This is the muscle of a soft robotic finger: air must bend it 90° toward its flat side and 21° back. Datum: the holder's front face and the underside of the finger, held straight.

- A nylon mesh 2 mm above the underside keeps the length. A 7 mm wide floor sheet is bonded on below, its top at 3.2 mm.
- Seven sensing coils, each three turns of 0.4 mm fibre on a 12.1 mm circle centred at 6.75 mm. The first is at 7.3 mm, the others follow every 7.5 mm. Pressure must not enlarge them.
- The holder grips 12 mm of root in a seat 12.3 mm wide, with a groove 5.5 mm behind its face.
- Air tube, 2.5 mm outside, enters the root's rear at 7 mm height.
- A cap with a socket 12.74 mm wide covers the last 4 mm past the last coil.
- Air: -40 to 70 kPa. Press: 0.25 N, about 60 mm from the first flexure.
- 20 a year.

The press needs 0.25 × 60 = 15 N mm. Seven ribs on one web, each with a round chamber 9.7 mm across, give up to 66 mm² × 0.065 MPa × 5.1 mm = 22 N mm at 65 kPa; the rest bends the rubber. Silicone of 28 Shore A is soft enough, and moulding forms the chambers, open below.

Walls facing the slots are 0.9 mm, so they swell; the arched outside is 1.4 mm. Each coil lies in a round-floored groove 1.3 mm wide. The chambers narrow to 5.2 mm mouths, which leaves the floor 0.9 mm of bond on each side. A 2 mm channel links them.

The slot walls are crowned by up to 0.7 mm, with as little as 0.56 mm between them on a straight finger. Mould blades that thin would bend, so the body is moulded in a 33° curve, which opens the gaps to about 0.79 mm. It is held straight when the base goes on.

The root is solid, with a 0.6 mm ridge against pulling out and a 2.1 mm inlet that grips the tube.

The model, in FreeCAD:

```python
"""Chamber body. The actuator: a solid root and seven ribs on one web, each rib an air chamber with a groove for its coil."""

import math
import FreeCAD as App
import Part
from FreeCAD import Vector

ARCS = ((62, 20), (105, 13))  # radius and angle of the underside; straight in the mount and in the tip
FINGER_H = 13
ROOT_L = 12  # depth in the mount
ROOT_OUT = 2.3
RIDGE_AT, RIDGE_H, RIDGE_RAMP = -5.5, 0.6, 2  # the ridge that locks the root in the mount
END_L = 4  # the closed end, past the last coil
CHAMBERS, PITCH, FIRST_RIB = 7, 7.5, 7.3  # along the middle of the web, so that the ribs are evenly spaced on the straight finger
BASE_T, FLOOR_T, BODY_Z = 0.5, 1, 3.2
FINGER_W = FINGER_H - BASE_T  # as wide as the finger is high above the 0.5 mm strip that forms its underside, so that each coil is a true circle
FLOOR_Z = BODY_Z - FLOOR_T
MESH_T = 0.3
MESH_Z = FLOOR_Z - MESH_T
SLOT_Z = 5.7
WEB_Z = (BODY_Z + SLOT_Z) / 2
RIB_L, RIB_TOP_L = 5.7, 5.1
CROWN_Z, CROWN_R = 7.7, 4.4
CROWN_H, LAST_CROWN_H = 0.7, 0.4  # low enough to leave the mould blades of 0.75, and the slots open when the finger bends back
THIN_WALL, ARCH_WALL, MOUTH_W = 0.9, 1.4, 5.2  # each chamber narrows to a mouth that the floor shuts
CHANNEL_W, CHANNEL_H = 2, 1.3
PLENUM_AT, PLENUM_L, PLENUM_W, PLENUM_TOP = -2.5, 2, 4, 9.5
INLET_D = 2.1
INLET_Z = 7
FIBRE_D = 0.4
GROOVE_W = 1.3
COIL_Z, SEAT_R = FINGER_H - FINGER_W / 2, FINGER_W / 2 - FIBRE_D
KNEES = [sum(r * math.radians(a) for r, a in ARCS[:k]) for k in range(len(ARCS) + 1)]


def under_web(run):
    """The place on the underside that lies so far along the middle of the web."""
    s = 0
    for radius, angle in ARCS:
        turn = min(math.radians(angle), run / (radius + WEB_Z))
        s, run = s + radius * turn, run - (radius + WEB_Z) * turn
    return s + run


RIB_RUNS = [FIRST_RIB + k * PITCH for k in range(CHAMBERS)]
RIBS = [under_web(run) for run in RIB_RUNS]
FINGER_END = RIBS[-1] + END_L


def station(s):
    """The finger's underside at s: x points back to the root, z to the ribbed side."""
    x, z, slope, rest = -min(s, 0), 0, 0, max(s, 0)
    for radius, angle in ARCS:
        turn = min(math.radians(angle), rest / radius)
        x -= radius * (math.sin(slope + turn) - math.sin(slope))
        z += radius * (math.cos(slope + turn) - math.cos(slope))
        slope, rest = slope + turn, rest - radius * turn
    return App.Placement(Vector(x - rest * math.cos(slope), 0, z - rest * math.sin(slope)),
                         App.Rotation(Vector(0, 1, 0), -math.degrees(slope)))


def spot(s):
    return station(s).Base


def placed(shape, s):
    return shape.transformed(station(s).toMatrix())


def polygon(points):
    return Part.Face(Part.makePolygon(points + points[:1]))


def along(section, start, end):
    """A section swept along the finger."""
    marks = [start, *(k for k in KNEES if start < k < end), end]
    edges = [Part.Arc(spot(a), spot((a + b) / 2), spot(b)).toShape() if KNEES[0] < (a + b) / 2 < KNEES[-1] else Part.LineSegment(spot(a), spot(b)).toShape()
             for a, b in zip(marks, marks[1:])]
    return Part.Wire(edges).makePipeShell([placed(section, start).OuterWire], True, False)


def arch(width, low, top):
    """Upright flanks under a half-round back."""
    r = width / 2
    left, right = Vector(0, -r, top - r), Vector(0, r, top - r)
    flanks = Part.makePolygon([left, Vector(0, -r, low), Vector(0, r, low), right])
    back = Part.Arc(right, Vector(0, 0, top), left).toShape()
    return Part.Face(Part.Wire(flanks.Edges + [back]))


def bar(width, low, top):
    y = width / 2
    return polygon([Vector(0, -y, low), Vector(0, y, low), Vector(0, y, top), Vector(0, -y, top)])


def chamber_section():
    """Round like its coil, and drawn in at 45 degrees to its mouth."""
    flank = [(MOUTH_W / 2 + z - BODY_Z, z) for z in (FLOOR_Z, FINGER_H)]
    circle = Part.Circle(Vector(0, 0, COIL_Z), Vector(1, 0, 0), FINGER_W / 2 - ARCH_WALL)
    mouth = polygon([Vector(0, y, z) for y, z in flank] + [Vector(0, -y, z) for y, z in flank[::-1]])
    return Part.Face(Part.Wire(circle.toShape())).common(mouth).Faces[0]


def pillow(section, end_wall, crown=CROWN_H, ends=(1, -1)):
    """A rib with crowned ends, less that wall: its outside, or the air chamber in it."""
    half = lambda z: (RIB_L + (RIB_TOP_L - RIB_L) * (z - SLOT_Z) / (FINGER_H - SLOT_Z)) / 2 - end_wall
    r, peak, rim = CROWN_R - end_wall, half(CROWN_Z) + crown, half(FINGER_H)
    rib = section.translated(Vector(-RIB_L, 0, 0)).extrude(Vector(2 * RIB_L, 0, 0))
    taper = polygon([Vector(way * half(z), -FINGER_W, z) for way, z in ((1, 0), (1, 2 * FINGER_H), (-1, 2 * FINGER_H), (-1, 0))])
    rib = rib.common(taper.extrude(Vector(0, 2 * FINGER_W, 0)))
    # each crown is a spherical cap, centred on the axis of revolution
    ball_r = (r ** 2 + (peak - rim) ** 2) / (2 * (peak - rim))
    mid = math.asin(r / ball_r) / 2
    for way in ends:
        tip, edge = Vector(way * peak, 0, CROWN_Z), Vector(way * rim, r, CROWN_Z)
        middle = Vector(way * (peak - ball_r + ball_r * math.cos(mid)), ball_r * math.sin(mid), CROWN_Z)
        lines = Part.makePolygon([tip, Vector(0, 0, CROWN_Z), Vector(0, r, CROWN_Z), edge])
        profile = Part.Face(Part.Wire(lines.Edges + [Part.Arc(edge, middle, tip).toShape()]))
        rib = rib.fuse(profile.revolve(Vector(0, 0, CROWN_Z), Vector(1, 0, 0), 360)).removeSplitter()
    return rib


def coil_groove():
    """Its floor is round, so it runs deeper toward the base."""
    start, axis = Vector(-GROOVE_W / 2, 0, COIL_Z), Vector(1, 0, 0)
    return Part.makeCylinder(FINGER_W, GROOVE_W, start, axis).cut(Part.makeCylinder(SEAT_R, GROOVE_W, start, axis))


def air_rooms():
    """The inlet's plenum, the chambers, and the channel that links them; all open downward."""
    channel = along(bar(CHANNEL_W, MESH_Z, BODY_Z + CHANNEL_H), PLENUM_AT, RIBS[-1])
    plenum = arch(PLENUM_W, FLOOR_Z, PLENUM_TOP).translated(Vector(-PLENUM_L / 2, 0, 0)).extrude(Vector(PLENUM_L, 0, 0))
    chamber = pillow(chamber_section(), THIN_WALL)
    last_chamber = pillow(chamber_section(), THIN_WALL, LAST_CROWN_H)
    rooms = [placed(plenum, PLENUM_AT)]
    rooms += [placed(chamber, s) for s in RIBS[:-1]]
    rooms.append(placed(last_chamber, RIBS[-1]))
    return channel.multiFuse(rooms).removeSplitter()


def root_ridge(low):
    """A ridge round the root's back, with its steep face against a pull."""
    section = lambda s, more: placed(arch(FINGER_W + 2 * more, low, FINGER_H + more), s).OuterWire
    return Part.makeLoft([section(RIDGE_AT - RIDGE_RAMP, -RIDGE_H / 2), section(RIDGE_AT, RIDGE_H), section(RIDGE_AT + RIDGE_H, -RIDGE_H / 2)], True, True)


solid, rib = arch(FINGER_W, BODY_Z, FINGER_H), arch(FINGER_W, BODY_Z + 1, FINGER_H)
web = along(bar(FINGER_W, BODY_Z, SLOT_Z), -ROOT_L, FINGER_END)
outer_rib = pillow(rib, 0)
last_rib = pillow(rib, 0, LAST_CROWN_H, ends=(1,))
body = web.multiFuse([
    along(solid, -ROOT_L, ROOT_OUT),
    along(solid, RIBS[-1], FINGER_END),
    root_ridge(BODY_Z),
    *[placed(outer_rib, s) for s in RIBS[:-1]],
    placed(last_rib, RIBS[-1]),
]).removeSplitter()

groove = coil_groove()
for s in RIBS:
    body = body.cut(placed(groove, s))
body = body.cut(air_rooms())
inlet = Part.makeCylinder(INLET_D / 2, ROOT_L + PLENUM_AT, Vector(-PLENUM_AT, 0, INLET_Z), Vector(1, 0, 0))
body = body.cut(inlet).removeSplitter()

result = body
Part.show(result)
```
